We need a lid for the underside of a robot's foot. It keeps dust and splashes (IP54) out of a 100 mm opening where the wires are joined, and comes off for service.

It sits in a round recess, 120 mm across and 4 mm deep, measured from the face that stands on the pedestal. The recess floor has eight M3 threads on a 112 mm circle, the first at 22.5°, and inside them a 1.5 mm O-ring in a groove 102 to 106 mm across and 1.2 deep. The screws are M3 button heads, 5.7 across and 1.65 high. Nothing may stand out of the recess. The only load is the O-ring's push. 2,000 a year.

The recess depth sets the thickness. A 1.5 mm sheet plus a 1.65 mm screw head makes 3.15 mm, which stays 0.85 mm under the pedestal face.

It is a flat disc of 5052-H32, laser cut, tumbled and anodised. At 2,000 a year a flat blank needs no tool of its own. The disc is 119.2 mm across, so it drops into the recess with 0.4 mm all round.

The eight holes are 3.4 mm, which leaves 1.9 mm of metal to the edge. They stand 43 mm apart, so the sheet is held down close to the cord all the way round. The O-ring runs inside the screw circle, with 1.3 mm between its groove and the holes, so water that creeps past a screw still meets the seal.

CAD program (build123d, mm):

```python
"""Base cover. Closes the foot from below. z = 0 is its outer face, 2.5 mm inside the pedestal face, and z points up into the foot"""

from build123d import *

CLOSE_PLAY = 0.01
PRESS = 0.01
CLEARANCE = {2.5: 2.9, 3: 3.4, 4: 4.5, 5: 5.5, 8: 9}
CAP_SEAT = 0.6
CAP_LIP = 1.2
CAP_BOSS = 1.6
CAP_CLEAR = 0.15
SHEET = 1.5
GASKET_ROOM = 1
SEAM_GLAND = 1.3
CARRIER_FLANGE = 2.5
REGISTER = 2
RIM_NOTCH = 6
BOARD = 1.6
READER = (4, 4, 0.9)
READER_GAP = 0.6
RING = 2.9
BRIDGE_PILLAR = 8
HOLE_ANGLE = 15


class JointSize:
    """Sizes of one of the robot's joints. The cover takes only cap_screw from them, its M3 screw."""

    def __init__(self, **sizes):
        vars(self).update(sizes)
        self.z_brim = self.flange - self.recess
        self.z_outer = self.z_brim + self.brim
        self.z_heads = self.z_outer + self.bearing_width
        self.z_spline = self.z_heads + 1
        self.z_chamber = self.z_heads + self.screw + 1
        self.z_carrier = self.z_spline + self.spline_width
        self.z_web = self.z_carrier + CARRIER_FLANGE
        self.z_motor = self.z_web + self.web
        self.z_floor = self.z_motor + REGISTER
        self.z_collar = self.z_carrier - 0.7
        self.z_cam = self.z_collar - self.cam_length
        self.z_key = self.z_cam + self.cam_length / 2
        self.z_front = self.z_carrier + self.motor_seal[2] + 1
        self.z_stack = self.z_motor + self.screw + 1 + self.winding
        self.z_roof = self.z_stack + self.stack + self.winding + 1
        self.z_brake = self.z_roof + self.roof
        self.z_spring = self.z_brake - self.lip - self.spring[3]
        self.z_rear = self.z_spring - self.rear[2]
        self.z_end = self.z_brake + self.brake_length - 1.5
        self.z_board = self.z_brake + self.pillar
        self.z_ring = self.z_board - READER[2] - READER_GAP - RING
        self.z_bridge = self.z_board + BOARD + BRIDGE_PILLAR
        self.z_rim = self.height + CAP_CLEAR
        self.z_seat = self.height - CAP_SEAT
        self.z_gasket = self.z_seat - GASKET_ROOM
        self.z_tube = 1 - self.recess
        self.z_nose = self.z_tube + self.tube_seat + 0.8
        self.z_hub = self.z_nose + 1 + self.nose_seal[2]
        self.cup_bore = self.teeth_d - 4 * self.cup_wall
        self.lead_r = self.stator_d / 2 - 5
        self.pin_angle = HOLE_ANGLE + 180 / self.screws
        self.z_pin = self.z_web + self.spline_pin[2] - self.spline_pin[1]
        self.pin_room = self.z_carrier - self.z_pin + 0.5
        self.guide_room = self.guide[1] - self.guide[2] + 1.5
        self.screw_reach = self.output_screw - self.z_heads - self.recess
        self.spline_bore = self.spline_d - CLOSE_PLAY - PRESS
        self.flute_pcd = self.output_pcd - self.key_way + self.flute
        self.rim_notch_pcd = self.output_pcd + self.key_way - RIM_NOTCH
        self.flange_pcd = self.gear_d - 10
        self.flange_pin_angle = self.pin_angle + 180 + 360 / self.screws
        self.seam_groove_d = self.gear_d + 2 * SEAM_GLAND
        self.chamber_d = self.gear_d + 0.5
        self.seat_d = self.d - 2 * CAP_LIP
        self.skirt_d = self.mouth_d - 1
        self.boss = CLEARANCE[self.cap_screw] + 2 * CAP_BOSS


LARGE = JointSize(
    name="Large", axes=(0, 1, 2), d=116, height=135.5, branch_z=73.5, branch_d=115.5, branch_x=65, blend=6,
    cap_d=116, cap_edge=2, cap_height=4, plate_d=94, cap_pcd=107, cap_screw=3,
    wall=4.5, mouth_d=101, rim=11, port_d=94, web=6, web_bore=64, recess=3, flange=3,  # housing
    frame=25, gear_d=110, brim=4, brim_bore=88, cup_wall=0.6, teeth_d=63.5, spline_d=85, spline_width=10,  # gear
    bearing_bore=68, race_d=89, bearing_width=21, cam_length=15, cam_hub=40,
    screw=4, screws=12, output_pcd=102, spline_pcd=77, output_screw=35, spline_screw=25, flange_screw=(3, 10), branch_thread=15,
    key_way=4.5, way_angle=5, head_pocket=7.5, flute=10, spline_pin=(4, 12, 3), guide=(4, 40, 8),  # pins: size, length, pressed in by
    shaft_bore=21, key=(4, 10, 2.5), circlip=(28.6, 1.5, 5, 3.5), tube_bore=17, tube_seat=7, grommet=(6, 4),
    nose_seal=(25, 35, 4), motor_seal=(35, 42, 4), carrier_seal=67, seal_lead=2.5, front=(30, 42, 7), rear=(25, 37, 7), steady=(20, 27, 4),
    stator_d=85, stack=23, gap_d=63, rotor_bore=51, winding=5.5, bare_rim=2.2, slots=18, poles=20, spring=(31, 36.6, 0.4, 1.5),  # motor
    case_d=100, case_pcd=92, case_screw=55, roof=5, lip=1.5, slot=10,
    brake_d=76, brake_length=15, brake_pcd=68, brake_screw=(3, 20), brake_plate=2.5, brake_lead_angle=245,
    motor_ring=(42, 56), output_ring=36, reader_angles=(0, 0, 180), pillar=23, board_d=100, board_notch=14,
    plugs=dict(branch=(32, -26), branch_signals=(37, 11), shaft=(0, -43), shaft_signals=(-12, -22), wrist=(-12, -33), motor=(-29, 29), brake=(-31, -31)),
    power_wire="AWG16 PTFE flex", motor_wire="AWG16 PTFE flex",
    cuts=dict(tube=136, shaft=66, wrist=45, shaft_signals=40, port=50, branch=30, branch_signals=30, motor=62, brake=55),  # free lengths of wire
    gear_torque=87, gear_lasting=140, motor_torque=2.4, brake_torque=2, brake_watts=9, rated=135, peak=150, phase_amps=12, bus_amps=15)
COVER_PCD = 112
COVER_D = 120
COVER_SCREWS = 8
COVER_ANGLE = 22.5

with BuildPart() as cover:
    with BuildSketch():
        Circle(COVER_D / 2 - 0.4)
        with PolarLocations(COVER_PCD / 2, COVER_SCREWS, COVER_ANGLE):
            Circle(CLEARANCE[LARGE.cap_screw] / 2, mode=Mode.SUBTRACT)
    extrude(amount=SHEET)

result = cover.part
```
